Two lead-acid blocks ride on a steel sled that slides out of a robot for service. This part keeps them from shifting forward or back.

Use the sled's top face and the pack's centre as datum. The blocks stand side by side, each 181 wide, 77 deep and 171 high, 0.5 mm apart, and may be 2 mm over or under size. Foam pads 6 mm thick, 60 long and 18 high go between your part and the blocks, centred 15 mm up, and work best squeezed to about 4. Two side pieces already support the blocks' ends on toes 1.5 mm thick, which stop 40 mm either side of the centre.

The pair weighs 14 kg, and people will tip it on end when carrying it. Room ends 85 mm ahead of and behind the centre. We build 150 a year.

Tipped on end, the pack puts 14 x 9.81 = 137 N on one lip, which is worse than any braking. A shallow channel across the sled holds both blocks with a single piece.

The floor of the channel must match the neighbouring toes, so the sheet is 1.5 mm. I use S235, laser-cut and bent, which can be welded to the sled. At 78 wide it leaves 1 mm to each toe.

The lips stand 162.5 apart inside. The blocks take 154.5, which leaves 4 mm at each end for the squeezed foam. Outside it measures 165.5, so 2.25 mm of room remains at both ends.

Lips 25 high back the whole pad, whose top is at 24. With the load 15 mm up, bending is 2.1 N m on a section of 78 x 1.5, about 70 MPa. The part is zinc-plated after welding.

The part in build123d (millimetres):

```python
"""Battery cradle."""

from build123d import *

BATTERY = (181, 77, 171)
BATTERY_GAP = 0.5
BOX_T = 1.5
BOX_PLAY = 4
BOX_TOE = 40
CRADLE_HIGH = 25
CRADLE_IN = BATTERY[1] + BATTERY_GAP / 2 + BOX_PLAY


def channel(width, height, thickness):
    half, low = (width - thickness) / 2, thickness / 2
    return [(-half, height), (-half, low), (half, low), (half, height)]


CRADLE_LINE = channel(2 * (CRADLE_IN + BOX_T), CRADLE_HIGH, BOX_T)
line = CRADLE_LINE
thickness = BOX_T
width = 2 * BOX_TOE - 2
radius = None

with BuildPart() as strip:
    with BuildSketch(Plane.XZ):
        with BuildLine():
            FilletPolyline(*line, radius=(radius or thickness) + thickness / 2)
        trace(line_width=thickness)
    extrude(amount=width / 2, both=True)

result = strip.part
```
